Ten small servos move the control surfaces and the load release of our indoor aircraft. One rod design should serve all ten, which makes thirty a year.

The rod links two levers that swing in the same plane, with parallel axes; at the release, the second one slides instead. Take the servo arm's hole as datum; the other hole is 18 mm away. Both holes are 0.85 mm. The servo arm is 1.5 mm thick and the other lever 1 or 1.5 mm, with their middle planes in line. The rod can only be put in from one side, and nothing obstructs it there.

It pushes and pulls with up to 5.7 N at stall and about 1.8 N in flight, both at full throw, where the servo arm has the least leverage. Students must be able to set each surface's neutral position by changing the rod's length by 1 mm either way, with pliers and without taking anything apart. It must also come off for repairs.

A staple of 0.8 mm wire answers most of this: two parallel legs, 18 mm apart, drop into both holes from the free side. Hard-drawn 304 stainless wire is stiff, and does not rust in the holes.

Each leg is straight for 3 mm. That passes the thickest lever of 1.5 mm and leaves room for a push-on silicone keeper of 1.2 mm, which pulls off for repairs. The 1 mm bends begin just above the lever, so only straight wire turns in the hole.

For trimming, the middle has a V-shaped kink with 60° flanks. Pinching it shortens the rod, and opening it lengthens it. It points away from the levers, and its peak stands 5 mm off the line between their middle planes. At stall this offset bends the wire with up to 5.7 × 5 = 28.5 N mm, or about 570 MPa, which hard-drawn wire bears, so the setting holds.

The part in FreeCAD (millimetres):

```python
"""Pushrod. Its legs go straight into arm and horn, and take a keeper each. Pinching or opening the kink sets its length by 1 either way, and so the neutral."""

import FreeCAD as App
import Part
from FreeCAD import Vector
from math import copysign, cos, radians, sin

WIRE = 0.8
GLUE = 0.1
ARM_T = 1.5
ROD_L, ROD_R, ROD_LEG, KINK_L, KINK_ANGLE = 18, 1, 3, 2.5, 60


def rod_path():
    kink = radians(KINK_ANGLE)
    straight = ROD_L / 2 - ROD_R * (1 + 2 * sin(kink)) - KINK_L * cos(kink)
    return Vector(0, ARM_T / 2 + GLUE - ROD_LEG, 0), 90, [
        (ROD_LEG, -90, ROD_R), (straight, KINK_ANGLE, ROD_R), (KINK_L, -2 * KINK_ANGLE, ROD_R), (KINK_L, KINK_ANGLE, ROD_R), (straight, -90, ROD_R), (ROD_LEG, 0, 0)]


def turned(v, angle):
    return App.Rotation(Vector(0, 0, 1), angle).multVec(v)


def make_wire(start, heading, moves, d=WIRE):
    at, way = start, turned(Vector(1, 0, 0), heading)
    profile = Part.Wire([Part.makeCircle(d / 2, start, way)])
    path = []
    for feed, bend, radius in moves:
        end = at + way * feed
        path.append(Part.LineSegment(at, end).toShape())
        at = end
        if bend:
            side = turned(way, 90) * copysign(radius, bend)
            centre = at + side
            end = centre - turned(side, bend)
            path.append(Part.Arc(at, centre - turned(side, bend / 2), end).toShape())
            at, way = end, turned(way, bend)
    return Part.Wire(path).makePipeShell([profile], True, False)


result = make_wire(*rod_path())
Part.show(result)
```
